- Clamps the ear of rack equipment to a rail, into a captive nut that the fitter can't see.
- Datum: the face under the head; distances run toward the tip.
- Washer under the head, polymer: floor 2.5 mm thick, bore 5.4 mm, in a cup 9.7 mm across. Three lips in the bore, on a 4.3 mm circle, follow a 0.794 mm pitch helix. The washer is spun up the thread, and must then turn freely and stay on.
- Nut: 10-32 UNF, 4.5 mm thick. Its front face lies at 6.0 to 8.3 mm, depending on rail and ear. Its mouth is a 6.8 mm, 90° countersink, up to 0.65 mm off axis.
- Cables behind: nothing beyond 17.6 mm.
- Driven by a No. 2 cross driver to 2.5 N m, giving 2.6 kN of clamp.
- Black, indoors, some damp.
- Quantity: 2,000,000 a year.

The nut's back face can lie as far as 8.3 + 4.5 = 12.8 mm from the head. A length of 15.9 mm puts full thread 2.0 mm past it and stays inside the 17.6 mm limit.

The screw is cold-headed from 23MnB4 wire, thread rolled, hardened to class 8.8 and plated in black zinc. Clamp stress is 2,590/12.9 ≈ 200 MPa, well within that class.

Rolling starts from a 4.25 mm blank, and the thread stops 2.9 mm short of the head. The plain neck left there holds the washer: its lips clear the neck but catch behind the crests.

The tip narrows to 3.6 mm at 30°, so it enters the countersink even with the nut hanging low. The head is 9.4 mm across, to turn freely in the cup. The recess has a cone for the driver's point; its arms stop 0.9 mm above the seat, leaving steel under them.

The model, in FreeCAD:

```python
"""Screw. z = 0 is the face under the head; the tip points to -z, so the brief's distances are negative here."""

import FreeCAD as App
import Part
from FreeCAD import Vector
from math import atan2, cos, radians, sin, sqrt, tan

THREAD_D = 4.826
SCREW_L = 15.9
BLANK_D = 4.25  # the shank before rolling, mid class 2A with room for the zinc; it stays as a plain neck
NECK_L = 2.9
NECK_FILLET = 0.2
TIP_D = 3.6
TIP_ANGLE = 30
HEAD_D = 9.4
HEAD_H = 3.3
CROWN_R = 16
CROWN_EDGE = 0.3
SEAT_EDGE = 0.2
RECESS_SPAN = 5.3
RECESS_ARM = 1.25
RECESS_WAIST = 1.7
RECESS_CORNER = 0.8
RECESS_DEPTH = 2.4  # the header sinks one section, so the arms are hollow behind the driver's cone
RECESS_DRAFT = 4
CONE_D = 2.8  # the driver's cone, level with the arms' floor
WING_ANGLE = 26.5
POINT_D = 2.29
POINT_ANGLE = 28


def crown_z(r):
    return HEAD_H - CROWN_R + sqrt(CROWN_R**2 - r**2)


def tip_z(d):
    """Where the tip's chamfer reaches that diameter."""
    return (d - TIP_D) / 2 / tan(radians(TIP_ANGLE)) - SCREW_L


def revolved(wire):
    return Part.Face(wire).revolve(Vector(0, 0, 0), Vector(0, 0, 1), 360)


def fillet_rim(shape, d, z, radius):
    """Fillet the circular edge of that diameter at that height."""
    rim = [
        edge
        for edge in shape.Edges
        if not edge.Degenerated
        and isinstance(edge.Curve, Part.Circle)
        and abs(edge.Curve.Radius - d / 2) < 1e-5
        and abs(edge.Curve.Center.z - z) < 1e-5
    ]
    return shape.makeFillet(radius, rim)


def recess_outline(z, inset):
    """The cross at height z, with its sides moved inwards by inset."""
    tip, arm, waist = RECESS_SPAN / 2, RECESS_ARM / 2, RECESS_WAIST / 2
    slope = atan2(waist - arm, tip - waist)
    half = arm + inset * tan(slope) - inset / cos(slope)
    # the corner's arc is centred on the diagonal, outside the cross
    centre = waist + RECESS_CORNER / (sin(slope) + cos(slope))
    radius = RECESS_CORNER + inset
    near, middle, far = [centre - radius * k for k in (cos(slope), sqrt(0.5), sin(slope))]
    quarter = [(tip - inset, -half), (tip - inset, half), (far, near), (middle, middle), (near, far)]
    edges = []
    for _ in range(4):
        p1, p2, p3, p4, p5 = [Vector(x, y, z) for x, y in quarter]
        quarter = [(-y, x) for x, y in quarter]
        p6 = Vector(quarter[0][0], quarter[0][1], z)
        edges += [
            Part.LineSegment(p1, p2).toShape(),
            Part.LineSegment(p2, p3).toShape(),
            Part.Arc(p3, p4, p5).toShape(),
            Part.LineSegment(p5, p6).toShape(),
        ]
    return Part.Wire(edges)


# blank, and the thread that is rolled on it
crown = Part.Arc(
    Vector(0, 0, HEAD_H),
    Vector(HEAD_D / 4, 0, crown_z(HEAD_D / 4)),
    Vector(HEAD_D / 2, 0, crown_z(HEAD_D / 2)),
).toShape()
sides = Part.makePolygon([
    Vector(HEAD_D / 2, 0, crown_z(HEAD_D / 2)),
    Vector(HEAD_D / 2, 0, 0),
    Vector(BLANK_D / 2, 0, 0),
    Vector(BLANK_D / 2, 0, -NECK_L),
    Vector(THREAD_D / 2, 0, -NECK_L),
    Vector(THREAD_D / 2, 0, tip_z(THREAD_D)),
    Vector(TIP_D / 2, 0, -SCREW_L),
    Vector(0, 0, -SCREW_L),
    Vector(0, 0, HEAD_H),
])
screw = revolved(Part.Wire([crown] + sides.Edges))
screw = fillet_rim(screw, HEAD_D, crown_z(HEAD_D / 2), CROWN_EDGE)
screw = fillet_rim(screw, HEAD_D, 0, SEAT_EDGE)
screw = fillet_rim(screw, BLANK_D, 0, NECK_FILLET)

# the driver's cone
floor = HEAD_H - RECESS_DEPTH
wings = floor - (CONE_D - POINT_D) / 2 / tan(radians(WING_ANGLE))
point = wings - POINT_D / 2 * tan(radians(POINT_ANGLE))
top = HEAD_H + 1  # clear of the crown
cone = revolved(Part.makePolygon([
    Vector(0, 0, point),
    Vector(POINT_D / 2, 0, wings),
    Vector(CONE_D / 2, 0, floor),
    Vector(CONE_D / 2, 0, top),
    Vector(0, 0, top),
    Vector(0, 0, point),
]))
screw = screw.cut(cone)

# the recess's arms
mouth = recess_outline(HEAD_H, 0)
bottom = recess_outline(floor, RECESS_DEPTH * tan(radians(RECESS_DRAFT)))
arms = Part.makeLoft([mouth, bottom], True, True)

result = screw.cut(arms)
Part.show(result)
```
